This is the front cover of an air-cooled vacuum pump. It carries the fan and steers its air over a scroll, then back along the housing and down into the base.

Measure forward from the housing's joint face, and right and up from the shaft axis, seen from the front, in mm.

- **Housing:** air slots above and below, up to 37° from vertical, reach 112 radius.
- **Base:** duct 128 wide, opening at the joint face, floor 126 below the axis. Two rails, from 62 to 94 on each side, run on to 38 forward, tops 131 below the axis.
- **Scroll:** reaches 115 radius, but 111 at the sides. M4 posts at (70, 57) and (−70, −57), tops at 62. Their screws clamp through 6 mm sleeves with 9 mm heads.
- **At 50 forward:** exhaust hexagon, 32 across flats, on the left; 20 mm knob hub on top.
- **Fan:** 120 square, holes 105 apart, from 70.5 to 95.5; then a 1 mm baffle, 216 across, with 16 mm holes in line with the scroll's posts, and a grille with 2 mm ears, 32 deep, 139 across at the back and 138 at the front.

The fan also needs air from round the grille. Hand tools must remove the cowl. It must not feed a fire. 3,000 a year.

A shell that carries a fan, guides air and has openings on three sides suits injection moulding. I use flame-retardant PC-ABS with a 2.5 mm wall.

At the housing's air slots the rim has a radius of at least 119 mm, so its inside spans them; it stops 1 mm before the joint face. A chin 135 mm wide inside covers the 128 mm duct, and its sloping front turns air back into the base.

Four bosses let one set of screws clamp fan, baffle and grille. The skin clears the baffle's edge by about 0.5 mm, which keeps most pressure air from the intake. Round the mouth lies a sunken ring with six groups of bars; 24 slots, 4 mm wide, between them feed the fan as well. The wells for the cowl's two screws cover just over half of two of these slots.

Two wells, 9.5 mm wide, take the sleeve heads and let a key reach the posts from the front. The exhaust hole is 39 mm, as the hexagon measures 37 over its corners; the knob's is 24 mm. Only these two holes lie across the draw and need side slides. The exhaust fitting and the knob stand through them, so both must be unscrewed before the cowl can come off forward.

The model, in build123d:

```python
"""Cowl. z runs forward from its rim, which lies 1 mm in front of the housing's joint face;
x runs right and y up from the shaft axis, seen from the front.
FACE is the joint face, measured from the back of the pump."""

from functools import cache
from math import cos, radians, sin, tan
from build123d import *

DRAFT = 1.5
FACE = 307
FIN_TOP = 62
PORT_Z = 50
COWL_X, COWL_WALL, COWL_R, SHOULDER, NOSE, COWL_CHEEK_R = FACE + 1, 2.5, 119, (115.5, 88), (99.5, 117), 114.5
CHEEK_EDGE = 95
MOAT_R, MOAT_Z, MOUTH_R, MOUTH_Z = 96, 108, 69.3, 126
TOP_RIBS, SIDE_RIBS, RIB_L, BAND_W = (9, 18, 27), (6.5, 12.5, 18.5, 24.5), 84, 24
BAR_GROUPS, BARS, BAR_PITCH, BAR_T = 6, 5, 7, 2.2
CHIN_W, CHIN_Y, CHIN_L, CHIN_SLOPE = 140, -129, 17, 41
EXHAUST_HOLE_D, KNOB_HOLE_D = 39, 24
COWL_SCREWS = [(70, 57), (-70, -57)]
LIMITER_D = 6
FAN_Z = 69.5
FAN_T = 25
BAFFLE_T = 1
EAR_H = 2
GRILLE_Z = FAN_Z + FAN_T + BAFFLE_T
FAN_SCREWS = [(x, y) for x in (-52.5, 52.5) for y in (-52.5, 52.5)]  # 120 mm fan


def spin(outline, mode=Mode.ADD, plane=Plane.XZ, axis=Axis.Z, arc=360):
    """Revolves (r, z) about z."""
    with BuildSketch(plane) as section:
        Polygon(*outline, align=None)
    revolve(section.sketch, axis, arc, mode=mode)


def posts(plane, places, d, height, taper=0, mode=Mode.ADD):
    """Round bosses that rise from the plane."""
    with Locations(*[plane * Pos(*at) for at in places]):
        low = (Align.CENTER, Align.CENTER, Align.MIN)
        if taper:
            Cone(d / 2, d / 2 - height * tan(radians(taper)), height, align=low, mode=mode)
        else:
            Cylinder(d / 2, height, align=low, mode=mode)


def holes(plane, places, d, depth):
    """Holes sunk into the face that the plane lies on."""
    posts(plane.offset(-depth), places, d, depth, mode=Mode.SUBTRACT)


def drafted(sketch, height, taper, mode=Mode.ADD):
    """Extrudes a sketch with walls that lean in."""
    for face in sketch.faces():
        with BuildPart() as prism:
            extrude(face, height)
            if taper:
                draft(prism.faces().filter_by(Plane(face), reverse=True), Plane(face), taper)
        add(prism.part, mode=mode)


def pad(plane, at, size, radius, height, taper=0, mode=Mode.ADD):
    """A block with round corners that rises from the plane."""
    with BuildSketch(plane) as outline, Locations(at):
        RectangleRounded(*size, radius)
    drafted(outline.sketch, height, taper, mode)


def top(z):
    return Plane.XY.offset(z)


@cache
def cowl_body(inset):
    """The cowl as a solid, so much inside its skin."""
    moat, mouth = MOAT_Z - inset, MOUTH_R + COWL_WALL - inset
    nose = NOSE[1] - 2.1 * inset
    with BuildPart() as part:
        with BuildSketch(Plane.XZ) as section:
            Polygon((0, 0), (COWL_R - inset, 0), (SHOULDER[0] - inset, SHOULDER[1] - inset / 4), (NOSE[0] + 0.1 * inset, nose), (MOAT_R + 0.8 * inset + 0.3, nose),
                    (MOAT_R + 0.8 * inset, moat), (mouth + 0.5, moat), (mouth, MOUTH_Z), (0, MOUTH_Z), align=None)
            fillet(section.vertices().sort_by_distance((*SHOULDER, 0))[0], 30 - inset)
        revolve()
        with BuildPart(mode=Mode.INTERSECT):  # sunken cheeks
            posts(Plane.XY, [(0, 0)], 2 * (COWL_CHEEK_R - inset), MOUTH_Z, 1.05)
            pad(Plane.XY, (0, 0), (2 * (CHEEK_EDGE - inset), 3 * COWL_R), 10, MOUTH_Z, DRAFT)
        with BuildPart():  # the chin leads air into the base
            pad(Plane.XY, (0, CHIN_Y + 35), (CHIN_W - 2 * inset, 70 - 2 * inset), 20 - inset, 80, 2)
            split(bisect_by=Plane((0, CHIN_Y, CHIN_L), z_dir=(0, -cos(radians(CHIN_SLOPE)), sin(radians(CHIN_SLOPE)))).offset(-inset), keep=Keep.BOTTOM)
    return part.part


def cowl_rib(r, sink):
    """A rib on the +x side that sinks into the skin toward the nose."""
    with BuildPart() as part:
        with BuildSketch():
            Polygon((r - 1.5, -4), (r + 2.8, -1.7), (r + 2.8, 1.7), (r - 1.5, 4), align=None)
        extrude(amount=RIB_L, dir=(-sink, 0, RIB_L))
    return part.part


port_z, post_z, boss_z = FACE + PORT_Z - COWL_X, FACE + FIN_TOP - COWL_X, GRILLE_Z + EAR_H
with BuildPart() as part:
    add(cowl_body(0))
    with Locations(*[Rot(0, 0, 90 + way * a) for a in TOP_RIBS for way in (-1, 1)]):
        add(cowl_rib(COWL_R, 5.8))
    with Locations(*[Rot(0, 0, side + way * a) for a in SIDE_RIBS for way in (-1, 1) for side in (0, 180)]):
        add(cowl_rib(COWL_CHEEK_R, 3.4))
    with BuildPart():  # a raised band along each side
        spin([(100, 0), (COWL_CHEEK_R + 1.5, 0), (COWL_CHEEK_R - 0.8, 92.5), (NOSE[0] + 1, NOSE[1] - 1), (NOSE[0] - 1, NOSE[1] - 1)])
        pad(Plane.XY, (0, 0), (260, BAND_W), 3, NOSE[1], 1, Mode.INTERSECT)
    add(cowl_body(COWL_WALL), mode=Mode.SUBTRACT)
    # groups of bars across the moat, with vent slots between them
    with BuildPart(mode=Mode.PRIVATE) as bar:
        pad(top(MOAT_Z - 1), (84, 0), (27, BAR_T), 0.5, MOUTH_Z - MOAT_Z, 0.7)
        split(bisect_by=Plane((MOAT_R, 0, NOSE[1] - 1), z_dir=(1, 0, 3.5)), keep=Keep.BOTTOM)
    with PolarLocations(0, BAR_GROUPS, 30), GridLocations(0, BAR_PITCH, 1, BARS):
        add(bar.part)
    with BuildSketch(top(MOAT_Z)), PolarLocations(84, BAR_GROUPS, 30), GridLocations(0, BAR_PITCH, 1, BARS - 1):
        SlotOverall(20, 4)
    extrude(amount=-COWL_WALL, mode=Mode.SUBTRACT)
    # wells for the two screws; bosses for the fan
    posts(top(post_z), COWL_SCREWS, 13.5, MOAT_Z - post_z - 1, -1)
    posts(top(post_z + COWL_WALL), COWL_SCREWS, 9.5, NOSE[1] - post_z, -1, Mode.SUBTRACT)
    holes(top(post_z + COWL_WALL), COWL_SCREWS, LIMITER_D + 0.2, COWL_WALL)
    posts(top(boss_z), FAN_SCREWS, 7.5, MOAT_Z - boss_z - 1, -1)
    posts(top(boss_z), FAN_SCREWS, 2.8, 8.5, 0.5, Mode.SUBTRACT)
    holes(Plane((-COWL_R, 0, port_z), z_dir=(-1, 0, 0)), [(0, 0)], EXHAUST_HOLE_D, 20)
    holes(Plane((0, COWL_R, port_z), z_dir=(0, 1, 0)), [(0, 0)], KNOB_HOLE_D, 20)

result = part.part
```
